Two 0.4 mm knit covers form a wrist cuff, and this layer joins them face to face. Datum: wrist crown, x to the fingers, y to the little finger, mm.

- The covers reach 49 round the wrist toward the little finger and 39 toward the thumb. They run from a slanted rear edge (x −38 to −32) to x 34, then on as a neck, y −25.8 to 24.5, to the wrist's fold at x 42, which must bend freely.
- The covers' openings continue through: 37 x 27 at (−2.5, 0), corner radius 7; 13.4 x 7.4 at (−17.5, 20.8); 5.5 round at (22, ±21), (−26.5, 13), (−22, −21).
- Loose 0.6 leads enter from above at x 26 to 30.3 and run forward within y ±20.5; 0.8 thick braids slide farther on at the same level.
- A buckle flange, 54 x 7.3 x 0.8, lies between the covers at the thumb-side edge, centred on x 1.
- Sweat. 200 a year.

One layer can both bond the covers and set the space between them. I cut it from fusible fabric 1 mm thick, which leaves 0.2 over the sliding braid, 0.8 mm thick. It is heat-set with the covers.

The leads must lie loose, so the web is left out from x 25.5 forward over a width of 44 mm. That clears the outermost lead by about 1.5 mm on each side, and narrow strips remain to close the neck's edges. The whole web stops at x 39, so the fold itself is two thin covers free to slip on each other, and not a bonded 1.8 mm sheet.

At the thumb side a bay 54.6 mm long and 7.6 deep takes the buckle's flange. The flange then fills the web's place instead of making a ridge on top of it.

The model, in FreeCAD:

```python
"""Cuff web."""

import math
import FreeCAD as App
import Part
from FreeCAD import Vector

COVER_T, WEB_T = 0.4, 1
PANEL_T = 2 * COVER_T + WEB_T
CROWN, FAR_CROWN = 8, 14.5  # the flat along the middle, to the thumb's side and to the other
FAR_ROLL, NEAR_ROLL = [FAR_CROWN, (12, -42)], [CROWN, (43, -28)]
CUFF_COURSE = {1: [*FAR_ROLL, 3.3, (13, -48), 11.5], -1: [*NEAR_ROLL, 1.2, (11, -36), 1.5]}
CUFF_REAR, CUFF_FRONT, WAIST_X = -38, 34, 42
CUFF_CORNER = 2
PANEL_OUTLINE = [  # x, y, corner radius
    (CUFF_REAR, 34, 0), (-32, -40, 0), (CUFF_FRONT, -40, 0), (CUFF_FRONT, -25.8, 6), (45, -25.8, 6), (74.5, -54.5, 4),
    (94, -38.5, 4), (136.5, -39.5, 4), (140.5, -3, 9), (130.5, 12, 40), (114.5, 35, 7), (80, 31, 150), (48, 24.5, 10),
    (CUFF_FRONT, 24.5, 0), (CUFF_FRONT, 34, 0)]
WEB_GAP = 3
POCKET_REAR, POCKET_HALF_W = 25.5, 22
PLAY = 0.3
POSTS = [(22, 21), (-26.5, 13), (22, -21), (-22, -21)]
ACCESS_D = 5.5
USB_AT = (-17.5, 20.8)
USB_PLUG_W = 12.8
USB_PLUG_H = 6.8
ANODE_X = -2.5
ANODE_L = 35
ANODE_W = 25
ANODE_CORNER = 6
ANODE_ROOM = 1
WRIST_CENTRE, STRAP_R = (-2.9, -24), 34
STRAP_X = 1
STRAP_T = 1.5
LINING_T = 1
HOOK_T = 1.5
BUCKLE_L = 54
BUCKLE_FLANGE = 30
CROWN_Z = STRAP_R + 2 * STRAP_T + 2 * HOOK_T + LINING_T - WRIST_CENTRE[1]


def way(degrees):
    return Vector(math.cos(math.radians(degrees)), math.sin(math.radians(degrees)), 0)


def advance(point, heading, step, share=1.0):
    """Point and heading after a share of one step of a course."""
    if not isinstance(step, tuple):
        return point + way(heading) * (step * share), heading
    radius, turn = math.copysign(step[0], step[1]), step[1] * share
    return point + (way(heading + 90) - way(heading + turn + 90)) * radius, heading + turn


def station(start, heading, course):
    """Point and heading at the end of a course."""
    point = start
    for step in course:
        point, heading = advance(point, heading, step)
    return point, heading


def across(side, x, point):
    """A point of one half of the harness's section: side 1 lies toward the little finger."""
    return Vector(x, side * point.x, point.y)


def ribbon(side, x, start, heading, course, low, high):
    """The section of a sheet that lies between two offsets to the left of a course."""
    point, sides = start, {low: [], high: []}
    for step in course:
        marks = [advance(point, heading, step, share) for share in (0, 0.5, 1)]
        for offset, edges in sides.items():
            a, b, c = [across(side, x, p + way(h + 90) * offset) for p, h in marks]
            curve = Part.Arc(a, b, c) if isinstance(step, tuple) else Part.LineSegment(a, c)
            edges.append(curve.toShape())
        point, heading = marks[-1]
    ends = [Part.LineSegment(sides[low][k].Vertexes[k].Point, sides[high][k].Vertexes[k].Point).toShape()
            for k in (0, -1)]
    return Part.Face(Part.Wire(Part.sortEdges([*sides[low], *sides[high], *ends])[0]))


def outline(corners):
    """An upright prism over a polygon from (x, y, corner radius)."""
    points = [Vector(x, y, -CROWN_Z) for x, y, _ in corners]
    bends = []
    for k, point in enumerate(points):
        radius = corners[k][2]
        before = (points[k - 1] - point).normalize()
        after = (points[(k + 1) % len(points)] - point).normalize()
        half = before.getAngle(after) / 2
        reach = radius / math.tan(half)
        middle = point + (before + after).normalize() * (radius / math.sin(half) - radius)
        bends.append((point + before * reach, middle, point + after * reach))
    edges = []
    for k, (start, middle, end) in enumerate(bends):
        if corners[k][2]:
            edges.append(Part.Arc(start, middle, end).toShape())
        edges.append(Part.LineSegment(end, bends[(k + 1) % len(bends)][0]).toShape())
    return Part.Face(Part.Wire(edges)).extrude(Vector(0, 0, 2 * CROWN_Z))


def rounded_block(x, y, length, width, radius):
    """An upright prism over a rounded rectangle about (x, y)."""
    return outline([(x + i * length / 2, y + j * width / 2, radius) for i, j in ((-1, -1), (1, -1), (1, 1), (-1, 1))])


def draped(low, high):
    """An untrimmed layer of the cuff between two heights over the skin."""
    x0 = CUFF_REAR - 1
    far, near = [ribbon(side, x0, Vector(), 0, CUFF_COURSE[side], low, high).extrude(Vector(WAIST_X - x0, 0, 0))
                 for side in (1, -1)]
    return far.fuse(near).removeSplitter().Solids[0]


def anode_plan(more):
    return rounded_block(ANODE_X, 0, ANODE_L + 2 * more, ANODE_W + 2 * more, ANODE_CORNER + more)


def well_plan(more):
    return rounded_block(*USB_AT, USB_PLUG_W + 2 * more, USB_PLUG_H + 2 * more, 2 + more)


def trimmed_layer(low, high):
    """A layer cut to the harness's outline, with the anode's window and the holes that reach the charging socket and the pod's screws."""
    layer = draped(low, high).common(outline(PANEL_OUTLINE))
    layer = layer.cut(anode_plan(ANODE_ROOM))
    for x, y in POSTS:
        layer = layer.cut(Part.makeCylinder(ACCESS_D / 2, 2 * CROWN_Z, Vector(x, y, -CROWN_Z)))
    layer = layer.cut(well_plan(PLAY)).removeSplitter()
    for side in (1, -1):
        point, heading = station(Vector(), 0, CUFF_COURSE[side])
        point = across(side, 0, point + way(heading + 90) * ((low + high) / 2))
        through = []
        for e in layer.Edges:
            centre = e.CenterOfMass
            if e.Length < 2 * (high - low) and (Vector(0, centre.y, centre.z) - point).Length < 0.05:
                through.append(e)
        layer = layer.makeFillet(CUFF_CORNER if side > 0 else CUFF_CORNER / 2, through)
    return layer


def runs(edge):
    """Points along an edge of a rolled face: two for a straight or square cut, and two runs for a closed edge."""
    points = edge.discretize(Number=61)
    for k in (0, -1):
        points[k] = min((v.Point for v in edge.Vertexes), key=points[k].distanceToPoint)
    if isinstance(edge.Curve, (Part.Line, Part.Circle)):
        return [[points[0], points[-1]]]
    if edge.isClosed():
        return [points[:31], points[30:]]
    return [points]


def fan(wire, centre, up, near, far):
    """The solid that a wire on a roll sweeps along the roll's radii, between two planes square to up."""
    def cast(point, height):
        radial = Vector(0, point.y - centre.y, point.z - centre.z)
        return Vector(point.x, centre.y, centre.z) + radial * (height / radial.dot(up))

    faces, low_edges, high_edges = [], [], []
    for edge in wire.Edges:
        for run in runs(edge):
            a = [cast(p, near) for p in run]
            b = [cast(p, far) for p in run]
            if len(run) == 2:
                low, high = Part.LineSegment(*a).toShape(), Part.LineSegment(*b).toShape()
                border = Part.makePolygon([a[0], a[1], b[1], b[0], a[0]])
                border.fixTolerance(1e-5)
                faces.append(Part.Face(border))
            else:
                marks = [float(k) for k in range(len(run))]
                curves = []
                for points in (a, b):
                    curve = Part.BSplineCurve()
                    curve.interpolate(Points=points, Parameters=marks)
                    curves.append(curve.toShape())
                low, high = curves
                faces.append(Part.makeRuledSurface(low, high))
            low_edges.append(low)
            high_edges.append(high)
    for edges in (low_edges, high_edges):
        faces.append(Part.Face(Part.Wire(Part.sortEdges(edges)[0])))
    skin = Part.makeCompound(faces)
    skin.sewShape()
    return Part.Solid(skin.Shells[0])


def thickened(face):
    """The web on both sides of a flat or rolled face."""
    if isinstance(face.Surface, Part.Plane):
        normal = face.normalAt(0, 0)
        return face.translated(normal * (-WEB_T / 2)).extrude(normal * WEB_T)
    centre, radius = face.Surface.Center, face.Surface.Radius
    middle = face.CenterOfMass
    up = Vector(0, middle.y - centre.y, middle.z - centre.z).normalize()
    base, length = Vector(WAIST_X, centre.y, centre.z), WAIST_X - CUFF_REAR + 1
    outer = Part.makeCylinder(radius + WEB_T / 2, length, base, Vector(-1, 0, 0))
    inner = Part.makeCylinder(radius - WEB_T / 2, length, base, Vector(-1, 0, 0))
    rim = face.OuterWire
    solid = fan(rim, centre, up, radius / 2, radius + WEB_T).common(outer).cut(inner)
    for wire in face.Wires:
        if not wire.isSame(rim):
            solid = solid.cut(fan(wire, centre, up, radius / 2, radius + WEB_T))
    return solid


def squared_web(half):
    """A web from its lower half, with its cut edges square to the cloth."""
    over = draped(PANEL_T / 2, PANEL_T)
    pieces = [thickened(face) for face in half.Faces
              if all(over.isInside(corner.Point, 1e-3, True) for corner in face.Vertexes)]
    return pieces[0].multiFuse(pieces[1:], 1e-5).removeSplitter()


def cuff_edge():
    """Point and heading at which the cuff ends on the thumb side."""
    return station(Vector(), 0, CUFF_COURSE[-1])


def flange_section(x, low, high, more=0):
    """The buckle's flange, which follows the cuff back from its edge."""
    edge, heading = cuff_edge()
    course = [CUFF_COURSE[-1][-1] + more, (CUFF_COURSE[-1][-2][0], BUCKLE_FLANGE + more)]
    return ribbon(-1, x, edge + way(heading) * more, heading + 180, course, -high, -low)


web = trimmed_layer(COVER_T, PANEL_T / 2)
web = web.cut(Part.makeBox(100, 200, 2 * CROWN_Z, Vector(WAIST_X - WEB_GAP, -100, -CROWN_Z)))
# the pocket begins here
web = web.cut(rounded_block(WAIST_X, 0, 2 * (WAIST_X - POCKET_REAR), 2 * POCKET_HALF_W, 3))
# room for the buckle's flange
flange_half_l = BUCKLE_L / 2 + PLAY
web = web.cut(flange_section(STRAP_X - flange_half_l, 0, PANEL_T, 2).extrude(Vector(2 * flange_half_l, 0, 0)))
web = web.removeSplitter()

result = squared_web(web)
Part.show(result)
```
